This part carries everything else on a spray gun and leads 8 bar air from hose to nozzle. Datum: needle's axis, x back from the head's front shoulder, z up, mm.

Cap ring: M32×1, x −8 to −2. Nozzle: M12×1, 120° seat at x 5; its air ring sits in a 28 mm recess, floor x −3.8. The ring has a peg for a 2.5 mm hole at z −11.5, and openings for two 4 mm ports at z 9: one 6 mm right for the nozzle, one 7.5 mm left for the air cap's horns. Packing screw: M8×1, x 16.5. Adjuster bush: 11 mm bore from x 91.5, 10.5 from x 63.3, M10×1 at x 54–59. Air valve, z −15.5: M7×0.75 gland at x 56, 90° seat at x 73, M12×1 plug at x 91.5. Fan valve: M10×1, left side, x 18, z 10.5, face 18 out. Cup: M14×1, leaning back 29° from x 4, face 30 mm out. Trigger pin: 4 mm, x 44, z 22; the trigger, bent from 1.5 mm sheet and 19.6 mm wide outside, takes 100 N. Hose plug: G1/4, x 113.5, z −112.5, leaning 20°.

It hangs on a 6 mm nail. 50,000 a year.

The bores need solid metal round them: the head comes out 20 mm thick and the valve block 23 mm. Pressure die casting tends to leave gas pores in such sections, and drillings at 8 bar could leak through them. So the body is aluminium A356, gravity cast in a steel die, then machined and coated.

The die parts in the middle plane, with 1.5° of draft on head and block and 1 mm of stock on machined faces. Two tapered cores enter the grip from its foot: one forms the air passage up to the valve bore, the other a 62 mm deep pocket that saves weight.

The other passages are straight drillings. A 4.5 mm riser runs up from the valve and across the bush bore; it leans 16° so that its drill clears the finger spur. It meets a 5.5 mm airway, which runs forward through the bridge. Both have 6 mm mouths for plugs. The bores for the bush, the valve plug and the fan valve have coned mouths, so that their O-rings slide in unharmed. A closed slot, 23 x 13 mm, takes the nail: a common 6 mm nail has a head of about 12 mm, 4 mm too wide for a slot that is 8 mm high. The slot runs from z 16.5 to 29.5 and flares no more than the draft, which leaves 3.25 mm of metal over the airway. The metal above the slot is 4.5 mm thick, up to z 34.

The model, in CadQuery:

```python
"""Body."""

import cadquery as cq
from math import cos, radians, sin, tan

DRAFT = 1.5
HEAD_BACK, HEAD_TOP, HEAD_BOTTOM, HEAD_HALF = 24.5, 15.5, -17.5, 10
BLOCK_FRONT, BLOCK_BACK, BLOCK_TOP, BLOCK_HALF = 54, 92.5, 7, 11.5
BRIDGE_BOTTOM, HANGER_HALF, HANGER_BACK, HANGER_TOP = 6, 7.8, 77.5, 34
SLOT_X, SLOT_Z, SLOT_LENGTH, SLOT_HEIGHT = 60.2, 23, 23, 13  # lets the 12 mm head of a 6 mm nail through
PIVOT_X, PIVOT_Z, PIN_D = 44, 22, 4
VALVE_Z, STEM_BOSS_X, STEM_BOSS_D = -15.5, 49.5, 7
FAN_X, FAN_Z, FAN_FACE, FAN_BOSS_D = 18, 10.5, 18, 17
CUP_X, CUP_LEAN, CUP_FACE, CUP_BOSS_D = 4, 29, 30, 18.5
INLET_X, INLET_Z, GRIP_LEAN = 113.5, -112.5, 20
GRIP_HALF, PANEL_HALF, RIB_HALF = 10, 10.8, 11.4
RIBS, RIB_PITCH, RIB_WIDTH, RIB_LENGTH, RIB_LEAN, RIB_START = 12, 4.8, 3.2, 12.6, 18.6, (101.8, -47.4)
STOCK = 1  # on cast faces that are machined
HEAD = [(-STOCK, HEAD_BOTTOM), (19, HEAD_BOTTOM), (HEAD_BACK, -12), (HEAD_BACK, HEAD_TOP), (-STOCK, HEAD_TOP)]
BLOCK = [(BLOCK_FRONT, BLOCK_TOP), (BLOCK_FRONT, -19.5), (67, -28.8), (BLOCK_BACK, -22.5), (BLOCK_BACK, BLOCK_TOP)]
HANGER = [(39, 0), (HANGER_BACK, 0), (HANGER_BACK, 22), (71, HANGER_TOP), (43.5, HANGER_TOP), (38, 24)]
WEB = [(20, 14), (40, 14), (40, 25), (20, 19.5)]
GRIP = [((65.5, -23, 1), (70, -24, 0.5)), ((75.2, -63.5, 3.5), (80, -67, 5)), ((57.8, -68.8, 1.5), (62, -69.8, 0.3)),
        ((57.8, -72.3, 1.5), (62, -70.5, 0.3)), ((73.6, -72, 4), (77.3, -69.7, 5)), ((86.3, -120.2, 2), (91, -117.8, 1)),
        ((107, -112.7, 1), (106, -112.3, 0.5)), ((91.6, -45, 5), (91, -45, 5)), ((91.6, -21, 0.6), (91, -22, 0.3))]
PANEL = [((74.4, -24, 11.5), (75.8, -24.8, 11)), ((104.6, -122, 1), (105.4, -121, 0.5)), ((124, -114.5, 1), (119, -115, 0.5)),
         ((97.2, -35, 10), (92.4, -33, 13)), ((114.2, -26.6, 1.1), (110, -25.6, 0.3)), ((114.2, -24, 1.1), (110, -24.8, 0.3))]
RIB = [((-RIB_LENGTH, -RIB_WIDTH / 2 - 0.3, 1.8), (0.4 - RIB_LENGTH, 0.3 - RIB_WIDTH / 2, 1.2)), ((0, -RIB_WIDTH / 2 - 0.3, 0.5), (-4.8, 0.3 - RIB_WIDTH / 2, 0.3)),
       ((0, RIB_WIDTH / 2 + 0.3, 0.5), (-4.8, RIB_WIDTH / 2 - 0.3, 0.3)), ((-RIB_LENGTH, RIB_WIDTH / 2 + 0.3, 1.8), (0.4 - RIB_LENGTH, RIB_WIDTH / 2 - 0.3, 1.2))]
RING_THREAD = (32, 1)
NOZZLE_THREAD = (12, 1)
PACKING_THREAD = (8, 1)
VALVE_THREAD = (12, 1)
FAN_THREAD = (10, 1)
BUSH_THREAD = (10, 1)
STEM_THREAD = (7, 0.75)
CUP_THREAD = (14, 1)  # M14 x 1 cup thread
INLET_THREAD = (13.16, 1.337)  # G1/4 to ISO 228
SPIGOT_FRONT, SPIGOT_RELIEF, RECESS_D, RECESS_FLOOR = -8, 2, 28, -3.8
NOZZLE_FLOOR, NOZZLE_CONE = 5, 120  # the nozzle's tail seats in this cone, metal on metal
CHAMBER_D, CHAMBER_END, NEEDLE_HOLE, GUIDE_D = 6, 10.5, 3.5, 3.2
PACKING_FLOOR, PACKING_LENGTH = 13.5, 3
BUSH_D, BUSH_FLOOR = 11, 59
BUSH_STEP_D, BUSH_STEP = 10.5, 63.3  # the front seal lies in a smaller bore, so that it clears the riser on its way in
THROAT_D, THROAT_END, SEAT_D, SEAT_FACE, SEAT_CONE = 7.5, 61.5, 8.5, 73, 90  # the air valve shuts in a cone at the throat's mouth
STEM_SEAL_D, STEM_GLAND_X, STEM_TAP = 5.3, 56, 57.3  # for the JIS S3 O-ring of a 3 mm stem
VALVE_FACE, FACED_TO, VALVE_TAP = BLOCK_BACK - STOCK, -23.8, 9.5  # the block's back is milled down to the hand spur
GLAND, GLAND_GAP = 2, 1.2  # length and radial room for a 1.5 mm O-ring
LEAD_IN, LEAD_ANGLE = 0.7, 60  # a bore that an O-ring enters opens by so much, in a cone
CROSS_D, CROSS_END, FAN_SEAT, FAN_TAP = 4.5, 6.5, 5.5, 8.5
CUP_FLOOR, CUP_TAP, INLET_TAP, INLET_DRILL = 20.5, 8, 14, 16.5
PORT_D, CENTRE_PORT, HORN_PORT, PEG = 4, (6, 9), (-7.5, 9), (0, -11.5)  # (y, z)
PAINT_D, PAINT_X, PAINT_LEAN = 4.5, 8.5, 14
AIRWAY_D, PLUG_D, PLUG_LENGTH = 5.5, 6, 3
RISER_D, RISER_X, RISER_LEAN, RISER_TOP, RISER_PLUG = 4.5, 65, 16, 26, -9.1  # drilled up from under the block, leaning clear of the finger spur, and plugged there
AIR_CORE, POCKET_DEPTH = 100, 62
SHEET = 1.5
TRIGGER_HALF = 9.8


def cone(d, angle=118):
    """Length of a drill's point."""
    return d / 2 / tan(radians(angle / 2))


def core(thread):
    """Tap drill."""
    return round(thread[0] - thread[1], 1)


def relief(thread):
    return round(thread[0] - 1.5 * thread[1] - 0.1, 1)


def neck(thread):
    """Behind a fitting's thread, where its O-ring lies."""
    return round(thread[0] - 2, 1)


def step(d, start, end):
    """A plain length of a profile."""
    return [(d, start), (d, end)]


def lead_in(d, face, sign=1):
    """Profile of a bore's coned mouth, from its face inward."""
    return [(d + LEAD_IN, face), (d, face - sign * cone(LEAD_IN, LEAD_ANGLE))]


PACKING_X = PACKING_FLOOR + PACKING_LENGTH
PEG_D = 2.5


def rearward(x, z=0, y=0):
    """A piece's z along the gun's x."""
    return cq.Location((x, y, z), (0, 1, 0), 90)


def leftward(x, z):
    return cq.Location((x, 0, z), (1, 0, 0), 90)


CUP_AXIS = cq.Location((CUP_X, 0, 0), (0, 1, 0), CUP_LEAN)
PAINT_AXIS = cq.Location((PAINT_X, 0, 0), (0, 1, 0), PAINT_LEAN)
INLET_AXIS = cq.Location((INLET_X, 0, INLET_Z), (0, 1, 0), 180 - GRIP_LEAN)
RISER_AXIS = cq.Location((RISER_X, 0, VALVE_Z), (0, 1, 0), RISER_LEAN)
FAN_AXIS = leftward(FAN_X, FAN_Z)


def turned(profile):
    """A solid of revolution about z."""
    points = [(0, profile[0][1]), *[(d / 2, z) for d, z in profile], (0, profile[-1][1])]
    return cq.Workplane("XZ").polyline(list(dict.fromkeys(points))).close().revolve(360, (0, 0, 0), (0, 1, 0)).val()


def rod(d, start, end):
    return turned([(d, start), (d, end)])


def drilled(d, mouth, shoulder):
    """A blind hole with the drill's point beyond its shoulder."""
    return turned([(d, mouth), (d, shoulder), (0, shoulder + cone(d) * (1 if shoulder > mouth else -1))])


def cornered(workplane, points):
    """A closed line with rounded corners, through points (x, y, radius)."""
    corners = []
    for before, (x, y, r), after in zip(points[-1:] + points[:-1], points, points[1:] + points[:1]):
        corner = cq.Vector(x, y, 0)
        back = (cq.Vector(before[0], before[1], 0) - corner).normalized()
        ahead = (cq.Vector(after[0], after[1], 0) - corner).normalized()
        half = back.getAngle(ahead) / 2
        arc = (corner + back * (r / tan(half)),
               corner + (back + ahead).normalized() * (r / sin(half) - r),
               corner + ahead * (r / tan(half)))
        corners.append([(p.x, p.y) for p in arc])
    line = workplane.moveTo(*corners[-1][2])
    for start, middle, end in corners:
        line = line.lineTo(*start).threePointArc(middle, end)
    return line.close()


def outline(points, y=0):
    """An outline in the gun's side view, with rounded corners."""
    return cornered(cq.Workplane("XZ", origin=(0, -y, 0)), points)


def lofted(sections, ruled=False):
    return cq.Solid.makeLoft([section.val() for section in sections], ruled)


def cushion(rows, half):
    """The left half of a plate whose rim rounds over from the parting to a flat side."""
    sections = []
    for angle in map(radians, (0, 18, 36, 54, 70, 84)):
        rise = sin(angle) / sin(radians(84))
        inset = 0.25 * rise + 0.75 * (1 - cos(angle)) / (1 - cos(radians(84)))
        sections.append(outline([[a + (b - a) * inset for a, b in zip(*row)] for row in rows], half * rise))
    return lofted(sections)


def drafted(points, half, rounded=0):
    """The left half of a plate with draft; its outline runs anticlockwise."""
    if rounded:
        side = cornered(cq.Workplane("XY"), [(x, z, rounded) for x, z in points])
    else:
        side = cq.Workplane("XY").polyline(points).close()
    return side.extrude(half, taper=DRAFT).rotate((0, 0, 0), (1, 0, 0), 90)


def head_half():
    return (
        drafted(HEAD, HEAD_HALF)
        .faces("<Y").edges(">Z").fillet(6)
        .faces("<Y").edges(cq.selectors.BoxSelector((1, -11, -20), (25, -9, -12))).fillet(1.5)
    )


def block_half():
    """The valve block, and the hanger that rises from it."""
    axis = BRIDGE_BOTTOM + HANGER_HALF - 0.2
    block = (
        drafted(BLOCK, BLOCK_HALF)
        .faces("<Y").edges(">Z").fillet(6)
        .faces("<Y").edges(cq.selectors.BoxSelector((50, -12, -30), (95, -11, -20))).fillet(1.4)
        .faces(">X").edges(cq.selectors.BoxSelector((80, -12, -15), (95, -0.1, 10))).fillet(0.8)
        .union(drafted([(BLOCK_FRONT, 0), (HANGER_BACK, 0), (HANGER_BACK, axis), (BLOCK_FRONT, axis)], HANGER_HALF))
    )
    bevel = (  # bevel toward the trigger
        cq.Workplane("XY", origin=(0, 0, -30))
        .polyline([(BLOCK_FRONT - 1, -5), (BLOCK_FRONT + 9, -12.5), (BLOCK_FRONT - 1, -12.5)]).close()
        .extrude(60)
    )
    hanger = (  # the hanger is round underneath and thins toward the top
        cq.Workplane("YZ")
        .moveTo(0, axis - HANGER_HALF)
        .threePointArc((-HANGER_HALF * sin(radians(45)), axis - HANGER_HALF * cos(radians(45))), (-HANGER_HALF, axis))
        .lineTo(-HANGER_HALF, 21).lineTo(-3.5, HANGER_TOP + 1).lineTo(0, HANGER_TOP + 1).close()
        .extrude(BLOCK_BACK)
        .intersect(drafted(HANGER, HANGER_HALF + 1, 2))
        .cut(cq.Workplane("XY").polyline([(36, -1), (41.5, -9), (36, -9)]).close().extrude(HANGER_TOP))
    )
    return block.cut(bevel).union(hanger)


def grip_half():
    """The grip with its finger spur, and the ribbed panel with the spur for the hand."""
    beyond = cq.Workplane(cq.Plane(INLET_AXIS)).box(60, 60, 60, centered=(True, True, False))
    rib = cushion(RIB, RIB_HALF)
    first = cq.Location((RIB_START[0], 0, RIB_START[1]), (0, 1, 0), -RIB_LEAN)
    ribs = [rib.moved(first * cq.Location((0, 0, -i * RIB_PITCH))) for i in range(RIBS)]
    return (
        cq.Workplane(obj=cushion(PANEL, PANEL_HALF))
        .cut(beyond)
        .union(cushion(GRIP, GRIP_HALF))
        .union(cq.Workplane("XY").newObject(ribs))
    )


def body_blank():
    """The outside of the body as it is cast; head, bridge and block are too thick for a pressure die, so it is gravity cast"""
    pivot = turned([(11, 0), (10.4, TRIGGER_HALF - SHEET - 0.4)]).moved(leftward(PIVOT_X, PIVOT_Z))
    bridge = lofted([  # the bridge that carries the air
        cq.Workplane("YZ", origin=(x, 0, BRIDGE_BOTTOM + d / 2)).circle(d / 2)
        for x, d in ((20, 12.5), (42, 15))])
    flare = 2 * (HANGER_HALF + 0.6) * tan(radians(DRAFT))
    slot = lofted([  # hanging slot, with draft from the parting to both sides
        cq.Workplane("XZ", origin=(SLOT_X, -y, SLOT_Z)).slot2D(SLOT_LENGTH + grow, SLOT_HEIGHT + grow)
        for y, grow in ((-HANGER_HALF - 0.6, flare), (0, 0), (HANGER_HALF + 0.6, flare))], ruled=True)
    cup_boss = turned([(CUP_BOSS_D, 8), (CUP_BOSS_D, CUP_FACE - 0.6), (CUP_BOSS_D - 2.5, CUP_FACE + STOCK), (0, CUP_FACE + STOCK + 0.5)])
    fan_boss = turned([(FAN_BOSS_D + 1, 0), (FAN_BOSS_D, FAN_FACE - 0.7), (FAN_BOSS_D - 2, FAN_FACE + STOCK)])
    horn_boss = rod(9.6, -STOCK, FAN_X)
    stem_boss = turned([(STEM_BOSS_D - 1.5, STEM_BOSS_X), (STEM_BOSS_D, STEM_BOSS_X + 0.7), (STEM_BOSS_D + 0.4, BLOCK_FRONT + 2)])
    spigot = turned([(0, SPIGOT_FRONT - STOCK - 0.7), (RING_THREAD[0] + 2 * STOCK, SPIGOT_FRONT - STOCK), (RING_THREAD[0] + 2 * STOCK, 1), (2 * HEAD_HALF - 2, 3)])
    grip = grip_half()
    return (
        head_half()
        .union(drafted(WEB, 2.5))
        .union(block_half())
        .union(pivot)
        .mirror("XZ", union=True)
        .union(bridge)
        .cut(slot)
        .union(cup_boss.moved(CUP_AXIS))
        .union(fan_boss.moved(FAN_AXIS))
        .union(horn_boss.moved(rearward(0, HORN_PORT[1], HORN_PORT[0])))
        .union(stem_boss.moved(rearward(0, VALVE_Z)))
        .union(spigot.moved(rearward(0)))
        .union(cq.Workplane("XY").newObject([grip.val(), grip.mirror("XZ").val()]))
    )


def grip_cores():
    """The air passage up the grip and the pocket that lightens it."""
    inlet = cq.Plane(INLET_AXIS)
    air = lofted([
        cq.Workplane(inlet).workplane(offset=-depth).center(shift, 0).ellipse(*size)
        for depth, shift, size in ((-1, 0, (5.5, 5.5)), (AIR_CORE, 0.7, (3, 3.6)))])
    pocket = []
    for depth, back, front, width in ((-1, 8.2, 24.5, 14.4), (POCKET_DEPTH, 10.3, 15.3, 10)):
        r = (front - back) / 3.5
        corners = [(back, -width / 2, r), (front, -width / 2, r), (front, width / 2, r), (back, width / 2, r)]
        pocket.append(cornered(cq.Workplane(inlet).workplane(offset=-depth), corners))
    return cq.Workplane("XY").newObject([air, lofted(pocket)])


def gland(thread, face, tap, floor):
    """Profile of a tapped port with a coned counterbore for its O-ring, down from its face."""
    d = neck(thread) + 2 * GLAND_GAP
    return [*lead_in(d, face), (d, face - GLAND), *step(thread[0], face - GLAND, face - tap), *step(core(thread), face - tap, floor)]


SPIGOT = [(RING_THREAD[0] - 1.4, SPIGOT_FRONT), (RING_THREAD[0], SPIGOT_FRONT + 0.7), (RING_THREAD[0], -SPIGOT_RELIEF), (relief(RING_THREAD), -SPIGOT_RELIEF), (relief(RING_THREAD), 0)]
NOZZLE_TAP = NOZZLE_FLOOR - 1.8
TAIL_SEAT = [(core(NOZZLE_THREAD), NOZZLE_FLOOR), (CHAMBER_D, NOZZLE_FLOOR + cone(core(NOZZLE_THREAD) - CHAMBER_D, NOZZLE_CONE))]
VALVE_SEAT = [(SEAT_D, SEAT_FACE), (THROAT_D, SEAT_FACE - cone(SEAT_D - THROAT_D, SEAT_CONE))]
BUSH_LEAD = [(BUSH_D, BUSH_STEP + cone(BUSH_D - BUSH_STEP_D, LEAD_ANGLE)), (BUSH_STEP_D, BUSH_STEP)]
FAN_DRILLED = FAN_SEAT + cone(core(FAN_THREAD) - CROSS_D)
BRIDGE_END, PORT_ENDS, PEG_DEPTH = FAN_X + 2, (FAN_X + 1, FAN_X - 4), 3


def make_body():
    around_spigot = rod(46, -10, 0).cut(turned(SPIGOT)).moved(rearward(0))
    facing = cq.Workplane("XY", origin=(VALVE_FACE, 0, FACED_TO)).box(5, 30, 35, centered=(False, True, False))
    nozzle_bore = turned([*step(RECESS_D, -10, RECESS_FLOOR), *step(NOZZLE_THREAD[0], RECESS_FLOOR, NOZZLE_TAP), (core(NOZZLE_THREAD), NOZZLE_TAP), *TAIL_SEAT,
                          (CHAMBER_D, CHAMBER_END), *step(NEEDLE_HOLE, CHAMBER_END + cone(CHAMBER_D - NEEDLE_HOLE), PACKING_FLOOR),
                          *step(core(PACKING_THREAD), PACKING_FLOOR, PACKING_X), *step(PACKING_THREAD[0], PACKING_X, HEAD_BACK + 1)])
    bush_bore = turned([*lead_in(BUSH_D, VALVE_FACE), *BUSH_LEAD, (BUSH_STEP_D, BUSH_FLOOR),
                        *step(BUSH_THREAD[0], BUSH_FLOOR - cone(BUSH_STEP_D - BUSH_THREAD[0]), BLOCK_FRONT - 1)])
    valve_bore = turned([*gland(VALVE_THREAD, VALVE_FACE, VALVE_TAP, SEAT_FACE), *VALVE_SEAT, (THROAT_D, THROAT_END),
                         *step(STEM_THREAD[0], THROAT_END - cone(THROAT_D - STEM_THREAD[0]), STEM_TAP), *step(core(STEM_THREAD), STEM_TAP, STEM_GLAND_X),
                         *step(STEM_SEAL_D, STEM_GLAND_X, STEM_GLAND_X - GLAND), *step(GUIDE_D, STEM_GLAND_X - GLAND, STEM_BOSS_X - 1)])
    fan_bore = turned([*gland(FAN_THREAD, FAN_FACE, FAN_TAP, FAN_DRILLED), (CROSS_D, FAN_SEAT), (CROSS_D, -CROSS_END), (0, -CROSS_END - cone(CROSS_D))])
    cup_bore = turned([(CUP_BOSS_D + 1, CUP_FACE + 2), (CUP_BOSS_D + 1, CUP_FACE), (CUP_THREAD[0], CUP_FACE), (CUP_THREAD[0], CUP_FACE - CUP_TAP),
                       (core(CUP_THREAD), CUP_FACE - CUP_TAP), (core(CUP_THREAD), CUP_FLOOR)])
    bores = [
        nozzle_bore.moved(rearward(0)),
        bush_bore.moved(rearward(0)),
        valve_bore.moved(rearward(0, VALVE_Z)),
        fan_bore.moved(FAN_AXIS),
        rod(FAN_BOSS_D + 1, FAN_FACE, FAN_FACE + 2).moved(FAN_AXIS),
        cup_bore.moved(CUP_AXIS),
        rod(INLET_THREAD[0], 1, -INLET_TAP).moved(INLET_AXIS),
        drilled(core(INLET_THREAD), 0, -INLET_DRILL).moved(INLET_AXIS),
        drilled(PAINT_D, CUP_FLOOR + 2, 1).moved(PAINT_AXIS),
        drilled(RISER_D, -15, RISER_TOP).moved(RISER_AXIS),
        drilled(PLUG_D, -15, RISER_PLUG + PLUG_LENGTH).moved(RISER_AXIS),
        drilled(AIRWAY_D, HANGER_BACK + 1, BRIDGE_END).moved(rearward(0, FAN_Z)),
        drilled(PLUG_D, HANGER_BACK + 1, HANGER_BACK - 0.3 - PLUG_LENGTH).moved(rearward(0, FAN_Z)),
        *[drilled(PORT_D, RECESS_FLOOR - 1, end).moved(rearward(0, z, y)) for (y, z), end in zip((CENTRE_PORT, HORN_PORT), PORT_ENDS)],
        drilled(PEG_D, RECESS_FLOOR - 1, RECESS_FLOOR + PEG_DEPTH).moved(rearward(0, PEG[1], PEG[0])),
        rod(PIN_D + 0.1, -10, 10).moved(leftward(PIVOT_X, PIVOT_Z)),
    ]
    return (
        body_blank()
        .cut(grip_cores())
        .cut(around_spigot)
        .cut(facing)
        .cut(cq.Workplane("XY").newObject(bores))
    )


result = make_body()
```
